- Lower half of the joystick housing on a wheelchair's armrest. Datum: the joystick's axis at the housing's floor, x rearward, z up.
- Upper half: meets it on a sloping plane, 33 mm high at the tail (x 47) and 67 mm at the nose (x -119), up to 74 mm wide. A 1.5 mm foam gasket, squeezed to 1 mm, lies between.
- Screws into the upper half: four at x -26 and 17, y ±14; two at x -95, y ±14.
- Support: 14 mm tube along x, 17 mm below the floor, ending at x -22, with an M4 cross bolt at x -5.
- Stop button: 16 mm panel type with a flat, facing sideways at (-5, 34, 26).
- Cable: 9 mm grip in the tail, 11 mm up. A horn inside must be heard.
- Splashes, knocks; 200 a year.

A curved shell with a tube socket, a button panel and a sloping joint would need a costly mould with side cores. At 200 a year I sinter it from PA12 and put every feature into one piece.

The wall is about 3 mm, or 2 mm in the shallow recess under the nose, and the floor 6 mm. Under the floor a block grips the tube over 34 mm, and the cross bolt stops it turning. The button gets a 6 mm thick panel with a D-shaped hole, so it can't twist, and free room behind for a socket on its nut.

At the sloping nose the wall would run out to a feather edge. A ledge 1.5 mm thick gives it a blunt rim there and carries the gasket, with a lip inside to locate the upper half. The nose screws sit deep in counterbores, which keeps them short. Three 2 mm holes let out the horn's sound, to be covered by a membrane. Five ribs stand on each side.

CAD program (CadQuery, mm):

```python
"""Pod base."""

import math
import cadquery as cq

CLEAR = {3: 3.4, 4: 4.5, 5: 5.5, 6: 6.6, 8: 8.4, 10: 10.5}
STICK_V = -35
POD_TOP = 73
POD_WALL = 2.5
POD_FLOOR = 6
POD_LEDGE = 1.5
POD_NOSE_SCREWS, POD_NOSE_Z, VENT_X = [(-95, y) for y in (-14, 14)], 60, -31
POD_PILLARS = [(x, y) for x in (-26, 17) for y in (-14, 14)]
STOP_AT = (-5, 34, 26)
STOP_PANEL = 6
STOP_FLAT = 15
STICK_TUBE_D = 14
STICK_TUBE_V = -52
GASKET_FITTED = 1
PANEL_HOLE = 16.2
RELIEF_D = 9  # the hole for a cable's strain relief bush


def flatted(plane, d, across):
    """A round with one flat, at +x."""
    x = across - d / 2
    y = math.sqrt(d * d / 4 - x**2)
    return plane.moveTo(x, y).threePointArc((-d / 2, 0), (x, -y)).close()


POD_ROWS = [(0, -37, 28, 52, 20), (15, -54, 40, 63, 25), (30, -71, 47, 71, 28), (45, -89, 46, 74, 30), (59, -106, 38, 74, 30), (67, -117, 29, 70, 29), (POD_TOP, -119, 19, 62, 27)]
POD_SEAM = cq.Plane(origin=(47, 0, 33), xDir=(166, 0, -34), normal=(34, 0, 166))


def pod_body(wall=0):
    sections = []
    for z, nose, tail, width, r in POD_ROWS:
        x0, x1 = nose + 1.8 * wall, tail - 1.4 * wall
        section = cq.Sketch().rect(x1 - x0, width - 2.4 * wall).vertices().fillet(r - wall)
        face = section.reset().faces().val()
        sections.append(face.moved(cq.Location(cq.Vector((x0 + x1) / 2, 0, z))).outerWire())
    body = cq.Workplane(obj=cq.Solid.makeLoft(sections))
    if wall:
        body = body.intersect(
            cq.Workplane("XY", origin=(0, 0, POD_FLOOR)).rect(400, 400).extrude(POD_TOP - wall - POD_FLOOR)
        )
    return body


POD_LEAD_X = 42
POD_LEAD_Z = 11


def pod_ring(outer, inner):
    """The band of the seam's plane between the bodies of these two walls."""
    face = cq.Face.makePlane(400, 400, POD_SEAM.origin, POD_SEAM.zDir)
    return face.intersect(pod_body(outer).val()).cut(pod_body(inner).val()).Faces()[0]


def seam_band(ring, start, end):
    """A ring of the seam's plane, extruded between two heights over the seam."""
    face = ring.moved(cq.Location(up * start))
    return cq.Workplane(obj=cq.Solid.extrudeLinear(face, up * (end - start)))


tube, up = STICK_TUBE_V - STICK_V, POD_SEAM.zDir

recess = (
    cq.Workplane("XY", origin=(-68, 0, 0))
    .rect(32, 30)
    .extrude(POD_NOSE_Z)
    .edges("|Z")
    .fillet(4)
    .cut(pod_body(0.7))
)

# carries the gasket, and gives the sloping nose a blunt rim
ledge = seam_band(pod_ring(0.5, POD_WALL + 1.6), -GASKET_FITTED, -GASKET_FITTED - POD_LEDGE)

bosses = (
    cq.Workplane("XY")
    .pushPoints(POD_NOSE_SCREWS)
    .circle(4.5)
    .extrude(POD_NOSE_Z)
    .intersect(pod_body(1))
)

rib = (
    cq.Sketch()
    .polygon([(-28, 1), (28, 1), (34, 12), (32.5, 22), (-32.5, 22), (-34, 12), (-28, 1)])
    .vertices("<X or >X")
    .fillet(8)
)

base = pod_body()
for k in range(-2, 3):
    base = base.union(
        cq.Workplane("YZ", origin=(-5 + 12 * k, 0, 0)).placeSketch(rib).extrude(2.5, both=True)
    )  # ribs
base = base.cut(pod_body(POD_WALL)).cut(recess)
base = base.cut(cq.Workplane(POD_SEAM).workplane(offset=-GASKET_FITTED).rect(500, 500).extrude(200))
base = base.union(ledge).union(bosses)
base = base.union(seam_band(pod_ring(POD_WALL + 0.6, POD_WALL + 1.5), -1.8, 1.8))  # a lip inside the gasket

# the stick's tube and its cross bolt
base = base.union(
    cq.Workplane("XY")
    .box(34, 21, 11 - tube, centered=(False, True, False))
    .translate((-22, 0, tube - 10))
    .edges("|X and <Z")
    .fillet(5)
)
base = base.cut(cq.Workplane("YZ", origin=(0, 0, tube)).circle(STICK_TUBE_D / 2 + 0.1).extrude(30, both=True))
base = base.cut(cq.Workplane("XZ", origin=(-5, 0, tube)).circle(CLEAR[4] / 2).extrude(15, both=True))

base = base.cut(cq.Workplane("XY").pushPoints(POD_PILLARS).circle(1.6).extrude(POD_FLOOR))
base = base.cut(cq.Workplane("XY").pushPoints(POD_NOSE_SCREWS).circle(1.6).extrude(POD_NOSE_Z))
base = base.cut(cq.Workplane("XY").pushPoints(POD_NOSE_SCREWS).circle(3.1).extrude(POD_NOSE_Z - POD_WALL))

lead = cq.Workplane("YZ", origin=(POD_LEAD_X, 0, POD_LEAD_Z))
base = base.union(lead.circle(6.5).extrude(-11))
base = base.cut(lead.circle(RELIEF_D / 2).extrude(-16))

base = base.cut(
    cq.Workplane("XY").pushPoints([(VENT_X, y) for y in (-3, 0, 3)]).circle(1).extrude(POD_FLOOR)
)  # for the horn's sound, under a membrane

stop = cq.Workplane("XZ", origin=STOP_AT)
base = base.union(stop.circle(14).extrude(STOP_PANEL))
base = base.cut(stop.circle(10.5).extrude(-STOP_PANEL))
base = base.cut(
    stop.workplane(offset=STOP_PANEL).circle(13.5).extrude(STOP_PANEL)
)  # the nut stands free, with room for a socket
base = base.cut(flatted(stop, PANEL_HOLE, STOP_FLAT + 0.2).extrude(STOP_PANEL, both=True))

result = base
```
